Each corner of a window cleaning robot needs something that rolls along the window frame, so that the body doesn't scrape. It turns freely on a fixed ABS neck, 15.2 mm in diameter, that stands at right angles to the glass. Measured from the glass, the neck's foot, 19.6 mm across, ends at 4.3 mm, and the body's floor above is at 10 mm.

About the same axis the body's corner has a radius of 9.7 mm, and a moving plate beside it is cut back to 11.5 mm. The part must touch the frame before the body does and never touch the plate. At worst one corner takes the full push of the drive, about 73 N. It runs wet, without grease, and fitters shouldn't have to look which way up it goes. 200,000 a year.

Running wet and dry on ABS without grease calls for acetal, and at this number it is injection moulded. The piece is a plain ring, 20.6 mm outside, so it stands 0.6 mm proud of the body's corner and stays 1.2 mm clear of the plate.

The bore is 15.5 mm, which gives 0.15 mm all round on the neck. At 5.3 mm high the ring has 0.2 mm of play at each face. The pressure in the bore is only 73 N / (15.2 x 5.3 mm²) = 0.9 MPa, so a separate bearing would add nothing.

The mould parts at mid-height. Bore and rim taper from there to both faces by a few hundredths, and both outer edges have the same 0.5 mm radius. Either way up is therefore right.

The model, in CadQuery:

```python
"""Corner roller."""

import cadquery as cq

SLEEVE_D = 15.2
ROLLER_D, ROLLER_Z0, ROLLER_Z1 = 20.6, 4.5, 9.8


def make_corner_roller():
    bore, r = SLEEVE_D / 2 + 0.15, ROLLER_D / 2
    middle = (ROLLER_Z0 + ROLLER_Z1) / 2
    return (
        cq.Workplane("XZ")
        .polyline([
            (bore + 0.04, ROLLER_Z0),
            (r - 0.06, ROLLER_Z0),
            (r, middle),
            (r - 0.06, ROLLER_Z1),
            (bore + 0.04, ROLLER_Z1),
            (bore, middle),
        ])
        .close()
        .revolve(360, (0, 0), (0, 1))
        .faces("|Z")
        .edges(cq.selectors.RadiusNthSelector(1))
        .fillet(0.5)
    )


result = make_corner_roller()
```
